Design the talk key's cap for a retro-styled desk assistant; it is pressed all day by a fingertip and now and then by a thumb with 60 N. It fits an MX switch: measured from the stem's shoulder, a cross of 4 x 1.2 mm arms stands 3.6 up above a housing window of 5.9 x 7.1, and the housing, 11 mm square level with the shoulder, widens to 13.9 at 5.6 below it, while the stroke is 4. The case's shoulders are 7.8 above that datum and 19 apart, the next key's front face is 9.8 behind the stem's axis, the cap's top should stand about 2 proud, and it carries a glued question-mark emblem of 8 x 9 mm; 300 a year are needed.

The stem's socket is the one close fit, so the cap is filament-printed top down in PLA: the socket then stands upright and needs no supports. Crush ribs grip the cross by 0.09 and take up the print's scatter.

The cap is 9.7 high, which puts its top 1.9 above the shoulders. It tapers to 13.4 from a foot 17.2 square, which passes between the shoulders with 0.9 a side and stays 1.2 from the next key. Walls of 1.2 clear the switch housing by at least 0.6 at full stroke.

The boss round the socket is 5.5 square, so it enters the housing's window whichever way the cap is turned. It bears on the stem's shoulder with about 17.7 mm², so 60 N gives 3.4 MPa.

The roof is 3 thick. The emblem's seat takes 0.8 of that, with 0.2 round the figure for glue. Four small pits mark the corners.

The model, in FreeCAD:

```python
"""Front keycap."""

import FreeCAD as App
import Part
from FreeCAD import Vector
import math

LEAD_IN = 0.4
CAP_TOP, CAP_SHIFT, CAP_PROUD, CAP_R = 13.4, 1.2, 1.9, 1.5
CAP_FOOT = 17.2
CAP_WALL = 1.2
CAP_ROOF = 3
PIT_D, PIT_PITCH, PIT_DEPTH = 0.9, 10.2, 0.8
PIXEL = 1
FIGURE_SEAT = 0.8
GLUE_GAP = 0.2
PLATE_DEPTH = 14.4
MX_ABOVE = 6.6
MX_CROSS = 4
MX_ARM = 1.2
CAP_BOSS, CAP_GRIP, CAP_RIB_R, CAP_RIB_X = 5.5, 0.09, 0.4, 1.3  # the square boss enters the MX housing either way round
HOLE_SHRINK = 0.1


def rounded_square(size, radius, centre=Vector(0, 0, 0)):
    """A horizontal square wire with rounded corners, clockwise from its left side."""
    a = size / 2
    b = a - radius
    c = b + radius * math.sqrt(0.5)
    edges = []
    for i in range(4):
        turn = App.Rotation(Vector(0, 0, 1), -90 * i)
        start, end, middle, after = [centre + turn.multVec(Vector(x, y, 0)) for x, y in ((-a, -b), (-a, b), (-c, c), (-b, a))]
        edges.append(Part.LineSegment(start, end).toShape())
        edges.append(Part.Arc(end, middle, after).toShape())
    return Part.Wire(edges)


def cross(height, more=0):
    """An MX stem."""
    length, width = MX_CROSS + more, MX_ARM + more
    along_x = Part.makeBox(length, width, height, Vector(-length / 2, -width / 2, 0))
    along_y = Part.makeBox(width, length, height, Vector(-width / 2, -length / 2, 0))
    return along_x.fuse(along_y).removeSplitter()


def stem_socket(height):
    """A cap's socket for an MX stem, with crush ribs that take up the print's scatter."""
    rib_y = (MX_ARM - CAP_GRIP) / 2 + CAP_RIB_R
    ribs = [Part.makeCylinder(CAP_RIB_R, height, Vector(x, y, 0)) for x in (-CAP_RIB_X, CAP_RIB_X) for y in (-rib_y, rib_y)]
    return cross(height, HOLE_SHRINK).cut(ribs)


def figure(height, grow):
    """The stepped hook and dot of the front key, with the tie between them."""
    dot_end = -4.5
    hook = [(-1, dot_end), (1, dot_end), (1, -0.5), (3, -0.5), (3, 0.5), (4, 0.5), (4, 3.5), (3, 3.5), (3, 4.5), (-3, 4.5), (-3, 3.5),
            (-4, 3.5), (-4, 0.5), (-2, 0.5), (-2, 2.5), (1.5, 2.5), (1.5, 1.5), (0, 1.5), (0, 0.5), (-1, 0.5)]
    points = [Vector(x * PIXEL, y * PIXEL, 0) for x, y in hook]
    outline = Part.Face(Part.makePolygon(points + points[:1])).makeOffset2D(grow, 2)
    body = outline.extrude(Vector(0, 0, height))
    return body.makeFillet(0.25, [e for e in body.Edges if e.BoundBox.ZLength > height / 2])


CAP_H = PLATE_DEPTH - MX_ABOVE + CAP_PROUD  # the cap stands on the stem's shoulder, z = 0

cap = Part.makeLoft([rounded_square(size, CAP_R, Vector(0, shift, z))
                     for z, size, shift in ((0, CAP_FOOT, 0), (CAP_H, CAP_TOP, CAP_SHIFT))], True, True)
cap = cap.makeFillet(0.3, [e for e in cap.Edges if abs(e.CenterOfMass.z - CAP_H) < 1e-3])
# The skirt passes over the switch
foot = [e for e in cap.Edges if abs(e.CenterOfMass.z) < 1e-3]
cap = cap.makeChamfer(LEAD_IN, sorted(foot, key=lambda e: e.CenterOfMass.x))
share = 1 - CAP_ROOF / CAP_H
cavity = Part.makeLoft([rounded_square(size - 2 * CAP_WALL, CAP_R / 3, Vector(0, shift, z))
                        for z, size, shift in ((0, CAP_FOOT, 0),
                                               (CAP_H - CAP_ROOF, CAP_FOOT + (CAP_TOP - CAP_FOOT) * share, CAP_SHIFT * share))],
                       True, True)
cap = cap.cut(cavity)
# Socket for the MX cross stem
boss = Part.Face(rounded_square(CAP_BOSS, CAP_R)).extrude(Vector(0, 0, CAP_H - CAP_ROOF))
cap = cap.fuse(boss).removeSplitter()
cap = cap.cut(stem_socket(CAP_H - CAP_ROOF))
cap = cap.cut(Part.makeCone(MX_ARM + LEAD_IN, MX_ARM / 2, MX_ARM / 2 + LEAD_IN))
# Corner pits and the figure's seat
pits = [Part.makeCylinder(PIT_D / 2, PIT_DEPTH, Vector(x, CAP_SHIFT + y, CAP_H - PIT_DEPTH))
        for x in (-PIT_PITCH / 2, PIT_PITCH / 2) for y in (-PIT_PITCH / 2, PIT_PITCH / 2)]
cap = cap.cut(pits)
cap = cap.cut(figure(FIGURE_SEAT, GLUE_GAP).translated(Vector(0, CAP_SHIFT, CAP_H - FIGURE_SEAT)))

result = cap
Part.show(result)
```
